The rod of a tiller ram pushes and pulls with 400 N, 540 N at stall, and stands in salt spray when it is out; fully extended, the ram measures 730 mm between its end pins. From the rod's rear end, it takes a nut's spigot, plain at 17 mm for 7 mm and then M17 × 1 to 15 mm, locked by two 3 mm pins at 3.75 mm; at the front an M5 cross bolt at 299 mm, parallel to the pins, holds an adapter with a 20.1 mm bore whose floor is at 307 mm, and a 16.45 mm plug, 15 mm long with a 1.5 mm flange, is pressed in. It slides in a 20.25 mm plastic bore with a 20 mm O-ring, over a 15.7 mm ring on the screw inside it, which with its fastening comes as far forward as 277 mm. We need 5,000 a year.

Drawn 6061 tube of 20 × 16 mm needs little turning. Its bore is already the tapping size for M17 × 1, and it gives the 15.7 mm ring room to run. Anodising protects the surface from salt and from the O-ring.

As a straight column over the full 730 mm, play in its guides aside, it buckles at π² × 70,000 × 4,637/730² = 6.0 kN, eleven times the stall load.

The rod is 305.5 mm long, so with the plug's flange it reaches the adapter's floor, and a push does not load the bolt. The front is bored to 16.4 mm for the plug, 16 mm deep, which leaves 1.8 mm of wall around the bolt.

At the rear, a plain 17.1 mm mouth takes the spigot's pilot, and the thread runs to 17 mm, 2 mm past the spigot's end. The holes for pins and bolt are drilled in line with each other, in a jig that sets them to the start of the thread.

The model, in FreeCAD:

```python
"""Rod."""

import FreeCAD as App
import Part
from FreeCAD import Vector

EDGE = 0.3
BOSS_Z = -14
NUT_COLLAR_L = 15
NUT_PILOT_L = 7
ROD_D = 20
ROD_BORE = 16
ROD_THREAD_D = 17
ROD_THREAD_L = 17
ROD_PILOT_D = 17.1
ROD_MOUTH_D = 17.7
ROD_Z, ROD_L = BOSS_Z - NUT_COLLAR_L, 305.5
ROD_PIN_D = 3
ROD_PIN_Z = -3.75
PLUG_SEAT_D = 16.4
PLUG_SEAT_L = 16
PLUG_LEAD_IN = 0.4
FRONT_BOLT_Z, FRONT_BOLT_HOLE = -328, 5.1


def turned(*corners):
    """The outline of (diameter, z) corners, revolved about Z."""
    points = [Vector(d / 2, 0, z) for d, z in corners]
    section = Part.Face(Part.makePolygon(points + points[:1]))
    return section.revolve(Vector(0, 0, 0), Vector(0, 0, 1), 360)


def cross_hole(diameter, z):
    """A round cutter along Y, right through the rod at height z."""
    return Part.makeCylinder(diameter / 2, 2 * ROD_D, Vector(0, -ROD_D, z), Vector(0, 1, 0))


seat = PLUG_SEAT_L - ROD_L
rod = turned((ROD_MOUTH_D, 0), (ROD_D - 2 * EDGE, 0), (ROD_D, -EDGE), (ROD_D, EDGE - ROD_L), (ROD_D - 2 * EDGE, -ROD_L), (PLUG_SEAT_D + 2 * PLUG_LEAD_IN, -ROD_L),
             (PLUG_SEAT_D, PLUG_LEAD_IN - ROD_L), (PLUG_SEAT_D, seat), (ROD_BORE, seat), (ROD_BORE, -ROD_THREAD_L), (ROD_THREAD_D, -ROD_THREAD_L),
             (ROD_THREAD_D, -NUT_PILOT_L), (ROD_PILOT_D, -NUT_PILOT_L), (ROD_PILOT_D, (ROD_PILOT_D - ROD_MOUTH_D) / 2))
rod = rod.cut(cross_hole(ROD_PIN_D, ROD_PIN_Z))
rod = rod.cut(cross_hole(FRONT_BOLT_HOLE, FRONT_BOLT_Z - ROD_Z))

result = rod
Part.show(result)
```
